Power, earth and brake supply enter a servo motor through one socket in its top. Design the socket's body; 20,000 a year.

Datum: middle of the seat; x along the shaft to the output end, y across, z up.
- The motor's surface falls from z = 2.9 in front of the socket to 2.8 behind it; nothing may stand above it.
- Six 1 mm pins at x = 0: phases at y = −7.8, −4.3 and −0.8, earth at 2.7, brake at 5.3 and 7.8. Their 1.4 mm collars start at z = −5.1. Noses rise 4.9 mm from there, earth 5.9; tails drop 3.3 mm for soldering.
- 200 V, 5.8 A peak.
- The plug must be guided before contact and fit one way only.
- M2 threads for the socket at (−2, 14.1) and (2, −14.1); the plug's screws need (3.2, 14.1) and (−3.2, −14.1). Heads are 4 mm across, 1.6 high.
- A gasket round the body is held at 0.8 mm and pushes with about 60 N.
- Below the seat, x from −4.1 to 3.8 is free.

The pins need insulation that holds them for good, so I mould the body round them in flame-retardant PBT-GF30.

The body is 21 × 5.8 mm and reaches z = −5.9. Its 2.2 mm floor encloses the collars. The mouth, 19 × 3.8 mm and 6.5 mm deep, puts the phase tips 3 mm under the rim, so the plug is guided first; earth makes contact 1 mm earlier. A rib on one long wall, between two phases, keys the plug. Phase pins keep 2.5 mm of bare floor between them.

The flange tops out at z = 2.8. Two ears on one diagonal take the screws and leave the other diagonal to the plug's. They are 1.2 mm thick under the heads, which also end at 2.8.

The ears rest on the seat and the flange starts 0.8 mm above it, which sets the gasket's height. They join over 0.4 mm, plus a full-height strip beside each head: about 4 mm², or 8 MPa of shear at 30 N. Bending there needs a test.

The part in CadQuery (millimetres):

```python
"""Power socket. A flush six-way socket"""

from math import radians, tan
import cadquery as cq

M2_CLEAR = 2.4
POWER_BODY, POWER_FLANGE, POWER_MOUTH, POWER_BODY_R = (21, 5.8), (24, 8.6), (19, 3.8), 1.5
POWER_TOP, POWER_FLOOR, POWER_BOTTOM = 2.8, -3.7, -5.9
POWER_EAR, POWER_EAR_T = (5.5, 16.1), 1.2  # two ears on one diagonal: width, and reach from the middle
POWER_SCREW_AT = (2, 14.1)
POWER_PIN, EARTH_LEAD = (1, 3.3, 4.9), 1  # diameter, tail and nose from its collar; the tips lie 3 under the rim, and the earth pin makes first
EARTH_PIN = (*POWER_PIN[:2], POWER_PIN[2] + EARTH_LEAD)
POWER_COLLAR_AT, POWER_PITCH, BRAKE_PITCH, END_PIN = -5.1, 3.5, 2.5, 7.8
PHASE_PINS = [(0, k * POWER_PITCH - END_PIN) for k in range(3)]  # U, V and W, with 2.5 of creepage
EARTH_PIN_AT = (0, 3 * POWER_PITCH - END_PIN)
BRAKE_PINS = [(0, END_PIN - BRAKE_PITCH), (0, END_PIN)]  # beyond the earth pin
KEY_RIB, KEY_RIB_AT = (0.7, 1), 1.5 * POWER_PITCH - END_PIN
POWER_GASKET_ROOM = 0.8
PIN_COLLAR = (0.2, 0.5)


def slope(length, angle):
    return length * tan(radians(angle))


def power_outline(z, inset):
    """The power socket's flange with its two ears."""
    side, end = POWER_FLANGE[1] / 2 - inset, POWER_FLANGE[0] / 2 - inset
    inner, reach = POWER_EAR[0] - POWER_FLANGE[1] / 2 - inset, POWER_EAR[1] - inset
    half = [(side, end), (inner, end), (inner, reach), (-side, reach)]
    points = [*half, *[(-x, -y) for x, y in half], half[0]]
    return cq.Sketch().polygon(points).vertices().fillet(1).reset().moved(cq.Location((0, 0, z)))


def pin_outline(d, tail, nose):
    """A contact pin; its collar, from z = 0, anchors it in the moulding."""
    r, collar = d / 2, d / 2 + PIN_COLLAR[0]
    return [(0, -tail), (r, -tail), (r, 0), (collar, 0), (collar, PIN_COLLAR[1]), (r, PIN_COLLAR[1]), (r, nose - 0.4), (r - 0.15, nose), (0, nose)]


def make_pin(size):
    return cq.Workplane("XZ").polyline(pin_outline(*size)).close().revolve(360, (0, 0), (0, 1))


socket = (
    cq.Workplane("XY")
    .placeSketch(*[power_outline(z, slope(z, 1)) for z in (0, POWER_TOP)])
    .loft(ruled=True)
)

# the ears seat on the housing; the gasket lies between them
socket = socket.cut(
    cq.Workplane("XY").rect(2 * POWER_FLANGE[1], POWER_FLANGE[0]).extrude(POWER_GASKET_ROOM)
)
body = cq.Sketch().rect(POWER_BODY[1], POWER_BODY[0]).vertices().fillet(POWER_BODY_R).reset()
socket = socket.union(
    cq.Workplane("XY", origin=(0, 0, POWER_GASKET_ROOM))
    .placeSketch(body)
    .extrude(POWER_BOTTOM - POWER_GASKET_ROOM, taper=0.7)
)
ear_tops = (
    cq.Sketch()
    .push([(-side * (POWER_SCREW_AT[0] + 3), side * (POWER_SCREW_AT[1] + 3)) for side in (-1, 1)])
    .rect(10.2, 10.2)
    .reset()
    .vertices()
    .fillet(2.1)
    .reset()
)
socket = socket.cut(
    cq.Workplane("XY", origin=(0, 0, POWER_EAR_T)).placeSketch(ear_tops).extrude(POWER_TOP)
)

# the mouth guides the plug before its contacts meet the pins, and a rib lets it in one way only
mouth = (
    cq.Sketch()
    .rect(POWER_MOUTH[1], POWER_MOUTH[0])
    .vertices()
    .fillet(0.9)
    .reset()
    .push([(POWER_MOUTH[1] / 2, KEY_RIB_AT)])
    .rect(2 * KEY_RIB[0], KEY_RIB[1], mode="s")
    .reset()
)
socket = socket.cut(
    cq.Workplane("XY", origin=(0, 0, POWER_TOP))
    .placeSketch(mouth)
    .extrude(POWER_FLOOR - POWER_TOP, taper=0.7)
)
socket = socket.cut(
    cq.Workplane("XY")
    .pushPoints([(-side * POWER_SCREW_AT[0], side * POWER_SCREW_AT[1]) for side in (-1, 1)])
    .circle(M2_CLEAR / 2 - 0.1)
    .extrude(POWER_TOP, both=True)
)
for at in PHASE_PINS + BRAKE_PINS:
    socket = socket.cut(make_pin(POWER_PIN).translate((*at, POWER_COLLAR_AT)))
socket = socket.cut(make_pin(EARTH_PIN).translate((*EARTH_PIN_AT, POWER_COLLAR_AT)))

result = socket
```
